A leg tube on a hip exoskeleton swings sideways in a fork, turning in two plastic bushes. Something fixed to the tube between them must keep it from sliding out and limit its swing.

Positions count from the hinge's centre.

- Tube: aluminium, 16 mm outside, 1 mm wall. It may be drilled.
- The bushes' flanges face each other 17 mm apart, centred.
- The fork's bridge is 11.5 mm above the tube's axis.
- A fixed stop screw comes down through the bridge at the centre. Its point is 4 mm across and ends 8.3 mm above the axis.
- Swing: 60 degrees in all, 30 each side of the middle.
- Thrust along the tube: 40 N, both ways.
- Open to dust and rain, without grease.
- 2,000 a year, for left and right legs alike.

I make a ring that fills the space between the flanges: 16.7 mm long, which leaves 0.3 mm of end play, and 22 mm across, which clears the bridge by 0.5 mm. Its flat ends pass the 40 N to the bushes. The bore is 16.15 mm, so it slips over the tube.

The stop is a slot in the ring, 4.4 mm wide for the 4 mm point. It goes right through the wall, because the point ends only 0.3 mm above the tube. Each half of the slot is milled square to its own end, 29 degrees from the middle. The slot's extra width supplies the last degree, and the point meets a properly shaped end. The slot is symmetric, so one part serves both legs.

Two 4 mm cross holes, 10.4 mm apart, take spring pins through ring and tube. They lie a quarter turn from the slot, where the wall is whole. The ring is turned from 7075 bar and anodised.

CAD program (CadQuery, mm):

```python
"""Hinge collar, drawn about the hinge's centre: z runs along the tube, and y points up to the stop screw at the middle of the swing."""

import math
import cadquery as cq

SWING_IN = 20
SWING_OUT = 40
FORK_GAP = 20
BUSH_FLANGE_T = 1.5
COLLAR_D = 22
COLLAR_PLAY = 0.3
HINGE_PIN_D = 4
HINGE_PIN_PITCH = 10.4
DOG_D = 4
STOP_SLOT_W = 4.4
STOP_SLOT_RUN = 5.6
STOP_SLOT_FLOOR = 6
TUBE_D = 16

COLLAR_L = FORK_GAP - 2 * BUSH_FLANGE_T - COLLAR_PLAY
HINGE_PINS = [(0, way * HINGE_PIN_PITCH / 2) for way in (1, -1)]
STOP_SLOT_TURN = round((SWING_IN + SWING_OUT) / 2 - math.degrees((STOP_SLOT_W - DOG_D) / COLLAR_D), 1)


def stop_slot(way):
    """One half of the slot in which the stop screw's point runs, cut square to its end."""
    return (
        cq.Workplane("XZ", origin=(0, STOP_SLOT_FLOOR, 0))
        .center(way * STOP_SLOT_RUN / 2, 0)
        .slot2D(STOP_SLOT_RUN + STOP_SLOT_W, STOP_SLOT_W)
        .extrude(-COLLAR_D)
        .rotate((0, 0, 0), (0, 0, 1), way * STOP_SLOT_TURN)
    )


collar = (
    cq.Workplane("XY")
    .circle(COLLAR_D / 2)
    .circle((TUBE_D + 0.15) / 2)
    .extrude(COLLAR_L / 2, both=True)
    .edges("%CIRCLE")
    .chamfer(0.4)
)
pins = cq.Workplane("YZ").pushPoints(HINGE_PINS).circle(HINGE_PIN_D / 2).extrude(COLLAR_D, both=True)
collar = collar.cut(pins)
for way in (1, -1):
    collar = collar.cut(stop_slot(way))

result = collar
```
